This is the middle of a sealed motor's body. It holds the stator, joins the two end pieces and sheds the heat. Distances run rearward from its front end.

- Length 161 mm; the end pieces are 81.5 mm square.
- Each end takes a spigot of 76.97 mm diameter, 6 mm long, with an O-ring.
- At each end, four M4 screws on an 84 mm circle, 30 degrees off the face centrelines (anticlockwise, seen from the front), reach up to 11.5 mm in.
- Stator core: 77.1 mm diameter, from 36 to 136 mm, put in from behind. It must stay gripped at 90 °C against 5.3 N m.
- A 2 x 5 mm pin at 131 mm, 12 mm to the right of the lower face's middle (seen from the front), enters the core's notch.
- M6 screws with 10 mm heads, 46 mm from the axis at the corners, are driven from the rear.
- About 45 W of heat; IP65.
- 1,000 a year.

The section is the same along the whole length, so I extrude it in 6063-T6 and machine only the bores and holes. A casting would need a dearer die and the same boring.

The M6 heads reach in to 41 mm from the axis. A scoop of 9 mm radius along each corner clears them by 0.5 mm and leaves 2 mm of wall. Across the flats the profile is 80 mm, which leaves 1.5 mm at the middle of each face, and 1 mm at the very mouths of the bore.

The profile's 76.2 mm bore is opened to 77 mm: 7 mm deep in front, and 125 mm from behind. The step that remains stops the core at 36 mm. The core is 0.1 mm over size, so the housing is heated to take it. Both mouths have a 30 degree lead-in for the O-rings. The M4 threads are blind and lie outside the seals. The pin's hole is 1.98 mm, for a press fit; it goes right through the wall, so the pin is set in retaining compound to keep water out. Black anodising helps the faces to radiate.

The model, in FreeCAD:

```python
"""Housing. Origin on the front end, with z forward and y up, so that the body lies at minus z.
Bored from behind up to a shoulder for the stator.

A name that ends in _AT is measured from the motor's mounting face, which is FLANGE_T in front of the origin.
"""

import FreeCAD as App
import Part
from FreeCAD import Vector
from math import cos, radians, sin, sqrt, tan

FLANGE_T = 9
HOUSING_L = 161
SHIELD_AT = -FLANGE_T - HOUSING_L
LEAD_IN, SEAL_LEAD_ANGLE = 0.5, 30
BODY_PCD, BODY_ANGLE = 84, 30
PITCH = {3: 0.5, 4: 0.7, 5: 0.8, 12: 1.5, 16: 1.5}
BODY_TAP, BODY_DRILL = 13.5, 16
HOUSING_W = 80
FACE_W, SCOOP_R, CORNER_R = 52, 9, 0.4
GROOVES = [(-8.5, 2, 0.6), (8.5, 2, 0.6), (-17.5, 3, 2), (17.5, 3, 2), (-22.5, 3.4, 4)]
BORE_D, RAW_BORE_D = 77, 76.2
SPIGOT_L = 6
SEAL_LEAD_L = LEAD_IN / tan(radians(SEAL_LEAD_ANGLE))
SHEET_T, SHEETS = 0.5, 200
STACK_L = SHEETS * SHEET_T
STACK_AT = -45
STACK_END_AT = STACK_AT - STACK_L
DOWEL_X = 12
DOWEL_IN = 5
DOWEL_D = 2
DOWEL_FIT = 0.02
DOWEL_AT = STACK_END_AT + DOWEL_IN
Z_AXIS = Vector(0, 0, 1)


def polar(r, angle):
    return r * cos(radians(angle)), r * sin(radians(angle))


BODY_SCREWS = [polar(BODY_PCD / 2, BODY_ANGLE + 90 * k) for k in range(4)]


def revolved(points):
    """A closed outline of (diameter, z), revolved about z."""
    outline = [Vector(d / 2, 0, z) for d, z in points]
    section = Part.Face(Part.makePolygon(outline + outline[:1]))
    return section.revolve(Vector(0, 0, 0), Z_AXIS, 360)


def tapped_hole(d, tap, drill):
    """From z = 0 downward, with the drill's point."""
    core = d - PITCH[d]
    tip = -drill - core / 2 / tan(radians(59))
    return revolved([(0, 0), (d, 0), (d, -tap), (core, -tap), (core, -drill), (0, tip)])


def facing(z, way, points):
    """Places on the face at z that looks along +z (way 1) or -z (way -1)."""
    turn = App.Rotation(Vector(1, 0, 0), 0 if way > 0 else 180)
    return [App.Placement(Vector(x, y, z), turn) for x, y in points]


def outline_with_arc(points, middle):
    """A face within the open polyline, closed by an arc through middle."""
    edges = Part.makePolygon(points).Edges
    edges.append(Part.Arc(points[-1], middle, points[0]).toShape())
    return Part.Face(Part.Wire(edges))


def housing_profile():
    """The extruded section; its pattern repeats every quarter turn."""
    near, far = FACE_W / 2, FACE_W / 2 + FACE_W
    bend = near + SCOOP_R
    middle = bend - SCOOP_R / sqrt(2)
    quarter = [outline_with_arc(
        [Vector(bend, near, 0), Vector(far, near, 0), Vector(far, far, 0), Vector(near, far, 0), Vector(near, bend, 0)],
        Vector(middle, middle, 0))]
    for place, width, depth in GROOVES:
        r = width / 2
        bottom = HOUSING_W / 2 - depth
        outside = HOUSING_W / 2 + width
        quarter.append(outline_with_arc(
            [Vector(bottom + r, place - r, 0), Vector(outside, place - r, 0),
             Vector(outside, place + r, 0), Vector(bottom + r, place + r, 0)],
            Vector(bottom, place, 0)))
    cuts = [face.rotated(Vector(0, 0, 0), Z_AXIS, 90 * k) for k in range(4) for face in quarter]
    cuts.append(Part.Face(Part.Wire(Part.Circle(Vector(0, 0, 0), Z_AXIS, RAW_BORE_D / 2).toShape())))
    square = Part.makePlane(HOUSING_W, HOUSING_W, Vector(-HOUSING_W / 2, -HOUSING_W / 2, 0))
    return square.cut(cuts).Faces[0]


SPIGOT_SEAT_L = SPIGOT_L + 1
STATOR_SEAT_L = STACK_AT - SHIELD_AT

housing = housing_profile().extrude(Vector(0, 0, -HOUSING_L))
# the long edges on the four outer sides
corners = [e for e in housing.Edges
           if e.Length > HOUSING_L - 0.01
           and max(abs(e.CenterOfMass.x), abs(e.CenterOfMass.y)) > HOUSING_W / 2 - 0.01]
housing = housing.makeFillet(CORNER_R, corners)

for z, way, length in ((0, 1, SPIGOT_SEAT_L), (-HOUSING_L, -1, STATOR_SEAT_L)):
    seat = [(0, 0), (BORE_D + 2 * LEAD_IN, 0), (BORE_D, SEAL_LEAD_L), (BORE_D, length), (0, length)]
    housing = housing.cut(revolved([(d, z - way * deep) for d, deep in seat]))
    hole = tapped_hole(4, BODY_TAP, BODY_DRILL)
    housing = housing.cut([hole.transformed(place.toMatrix()) for place in facing(z, way, BODY_SCREWS)])

dowel_hole = Part.makeCylinder((DOWEL_D - DOWEL_FIT) / 2, HOUSING_W / 2,
                               Vector(DOWEL_X, 0, DOWEL_AT + FLANGE_T), Vector(0, -1, 0))
housing = housing.cut(dowel_hole)

result = housing
Part.show(result)
```
